A robot thumb swings 75° on this part and bends on it too. From the middle of the swing axis, x runs out to the thumb, z along the axis to the wrist, y square to both. Two support lugs leave 19.1 mm between their bush flanges; Ø3 × 8 pins turn in them. The thumb's base joint lies at x 14, along y: a Ø3 axle in two flanged Ø4 × 1.5 bushes, between plates 13.2 apart, with 0.75 washers. Two 1 mm bars, beside the part at y ±6, pull on a Ø3 axle at x 9.3, z −6.8 with 190 N together. A servo's rod eye, 3.06 thick, pushes 150 N on a Ø2 × 6 pin at x −5.4, y −5.8, z −6. A return spring, 10.1 mm inside its coil, needs a seat round the axis on the wrist side. The base joint has a spring too: its coil, Ø7.1 outside and 5.4 mm long, sits round the axle at x 14, midway between the plates, and one leg bears on the axle at x 9.3. A Ø2.7 cable must cross the axis without being stretched. 1,000 a year.

Two crossed axes, a crank, a spring seat and a cable way meet in one small piece, so the walls are thin and carry pressed pins. I mill it from 7075-T6.

The body is 10.8 mm wide, which leaves room for the 1 mm bars between it and the plates, and 19 mm long, which fits the lugs with 0.1 mm to spare. The swing pins are pressed into each end, so no shaft runs through the middle. There a window 3.8 mm wide lets the cable cross close to the axis, where swinging mostly twists it. A 5.6 mm slot in the nose takes the cable on, holds the base joint's spring with 0.2 mm to spare and leaves cheeks of 2.6 mm for the base joint's bushes.

The crank's radius is 7.9 mm; its 3.2 mm slot takes the rod eye. It is hooked to keep clear of the rod. On the wrist side a Ø9.4 hub carries the spring, inside a clearance of Ø17.

The part in CadQuery (millimetres):

```python
"""Thumb swivel."""

import math
import cadquery as cq

CORNER = 2.6                    # inside corners of milled pieces
SWING_AXIS = (60, 20.5, -17)
THUMB_OFFSET = 14
SWING_CRANK = (-5.4, 5.8)
LONG_FOOT = (-4.7, -6.8)
EYE_SLOT = 3.2
SWING_SERVO_X = 66
AXLE_PRESS = 2.98
DOWEL_PRESS = 2.99
PIN_PRESS = 1.99
BUSH_SEAT = 4
LUG = 2.3
AXLE_LUG = 2.7
THUMB_CORE = 5.4
SAW = 20                                                            # cutter that leaves the round-bottomed slots
SWIVEL_SAW = (-11, -7.8)
SWIVEL_END = 9.5
SWIVEL_GAP = 5.6
SWIVEL_WINDOW, WINDOW_FLOOR = (-2.5, 1.3), 1.8
HUB, HUB_FLOOR, HUB_ROOM = 9.4, 3, 17                               # carries the swing spring


def ahead(point, length):
    return point[0] + length, point[1]


CRANK_Z = SWING_AXIS[0] - SWING_SERVO_X


def belt(workplane, *wheels):
    """The outline inside a belt laid anticlockwise round wheels (x, y, r); it passes inside those with a negative radius."""
    normals = [math.atan2(b[1] - a[1], b[0] - a[0]) - math.acos((a[2] - b[2]) / math.dist(a[:2], b[:2]))
               for a, b in zip(wheels, wheels[1:] + wheels[:1])]

    def rim(wheel, angle):
        return wheel[0] + wheel[2] * math.cos(angle), wheel[1] + wheel[2] * math.sin(angle)

    path = workplane.moveTo(*rim(wheels[0], normals[-1]))
    for k, wheel in enumerate(wheels):
        on, off = normals[k - 1], normals[k]
        if wheel[2]:
            wrap = (off - on) % math.copysign(math.tau, wheel[2])
            path = path.threePointArc(rim(wheel, on + wrap / 2), rim(wheel, off))
        path = path.lineTo(*rim(wheels[(k + 1) % len(wheels)], off))
    return path.close()


crank, flat, nose = (SWING_CRANK[0], -SWING_CRANK[1]), -2.8, THUMB_OFFSET + 4

swivel = (
    cq.Workplane("XY")
    .center((flat + nose) / 2, 0)
    .rect(nose - flat, 2 * THUMB_CORE)
    .extrude(SWIVEL_END, both=True)
    .edges("|Z and <X")
    .fillet(4)
)

# crank, hooked to clear the rod and its nut
swivel = swivel.union(
    belt(
        cq.Workplane("XY").workplane(offset=-SWIVEL_END),
        (1.5, 0, 0), (flat, 0, 0), (flat - 1.6, -2, -1.6), (*crank, LUG),
        (1, -THUMB_CORE - CORNER, -CORNER), (1.5, -THUMB_CORE, 0),
    ).extrude(SWIVEL_END + SWIVEL_WINDOW[0])
)

foot = ahead(LONG_FOOT, THUMB_OFFSET)
swivel = swivel.intersect(
    belt(
        cq.Workplane("XZ"),
        (-9, -SWIVEL_END, 0), (*foot, AXLE_LUG), (THUMB_OFFSET, 0, 3.6),
        (5, SWIVEL_END - 3, 3), (-9, SWIVEL_END, 0),
    )
    .moveTo(THUMB_OFFSET, 0).circle(BUSH_SEAT / 2)
    .moveTo(*foot).circle(AXLE_PRESS / 2)
    .extrude(10, both=True)
)

for floor, end in ((THUMB_CORE, -1), (WINDOW_FLOOR, 5.2)):      # window in which the lead crosses the swing axis; one wall stands
    swivel = swivel.cut(
        belt(
            cq.Workplane("XZ").workplane(offset=-floor),
            *[(x, sum(SWIVEL_WINDOW) / 2, (SWIVEL_WINDOW[1] - SWIVEL_WINDOW[0]) / 2) for x in (-10, end)],
        ).extrude(20)
    )

swivel = swivel.cut(cq.Workplane("XY").workplane(offset=HUB_FLOOR).circle(HUB_ROOM / 2).extrude(10))
swivel = swivel.union(
    cq.Workplane("XY").workplane(offset=SWIVEL_WINDOW[1]).circle(HUB / 2).extrude(SWIVEL_END - SWIVEL_WINDOW[1])
)

swivel = swivel.cut(
    cq.Workplane("XY")
    .circle(DOWEL_PRESS / 2)
    .moveTo(*crank).circle(PIN_PRESS / 2)
    .moveTo(THUMB_OFFSET, 0).slot2D(2 * THUMB_OFFSET - HUB - 0.2, SWIVEL_GAP)   # the lead and the base spring lie between the cheeks
    .extrude(SWIVEL_END, both=True)
)
swivel = swivel.cut(cq.Workplane("XY", origin=(*SWIVEL_SAW, CRANK_Z)).cylinder(EYE_SLOT, SAW / 2))

result = swivel
```
